Inside a robot's hollow forearm, a wall is needed across the neck to keep dust out of the room where two motors and their belts run. The neck is a cast bore of 102 mm, and a smooth plastic tube of 38 mm passes through its centre. Four cables also pass, 29 mm from the centre: two of 5.1 mm at 12 degrees either side of straight down, and two of 4 mm at 36 degrees. Everything here turns together, so nothing rubs. The cables are threaded before their plugs go on. Yearly need: 300.

The bore is left as cast, so the wall has to adapt to a rough, slightly uneven surface. A soft closed-cell foam does that without fasteners, and lets no dust through its cells.

The disc is 6 mm thick and 106 mm across, 4 mm over the bore. Its centre hole is 36 mm, 2 mm under the tube. It is therefore squeezed at both edges and holds itself in place.

Each cable gets its own hole, 1 mm under its size: two of 4.1 mm and two of 3 mm. One shared slot would leave gaps between the cables. About 8 mm of foam is left between the holes. With no plugs on yet, the cables need no slits.

A steel-rule die cuts outline and holes in one stroke, and costs little for 300 a year.

The part in CadQuery (millimetres):

```python
"""Neck seal. Each lead has a hole of its own, 1 under its size."""

import math
import cadquery as cq


def polar(r, angle, centre=(0, 0)):
    return centre[0] + r * math.cos(math.radians(angle)), centre[1] + r * math.sin(math.radians(angle))


POWER_CABLE_D, ENCODER_CABLE_D = 5.1, 4
LINER_D = 38
NECK_SEAL_T = 6
NECK_BORE = 102
LEAD_R, LEAD_ANGLES = 29, {"J5 encoder": -36, "J6 power": -12, "J5 power": 12, "J6 encoder": 36}  # from straight under the liner


def lead_hole(name, r=LEAD_R):
    return polar(r, LEAD_ANGLES[name] - 90)


power_leads = [lead_hole(name) for name in LEAD_ANGLES if "power" in name]
encoder_leads = [lead_hole(name) for name in LEAD_ANGLES if "encoder" in name]

result = (
    cq.Workplane("XY")
    .circle((NECK_BORE + 4) / 2)
    .circle((LINER_D - 2) / 2)
    .pushPoints(power_leads)
    .circle((POWER_CABLE_D - 1) / 2)
    .pushPoints(encoder_leads)
    .circle((ENCODER_CABLE_D - 1) / 2)
    .extrude(NECK_SEAL_T)
)
```
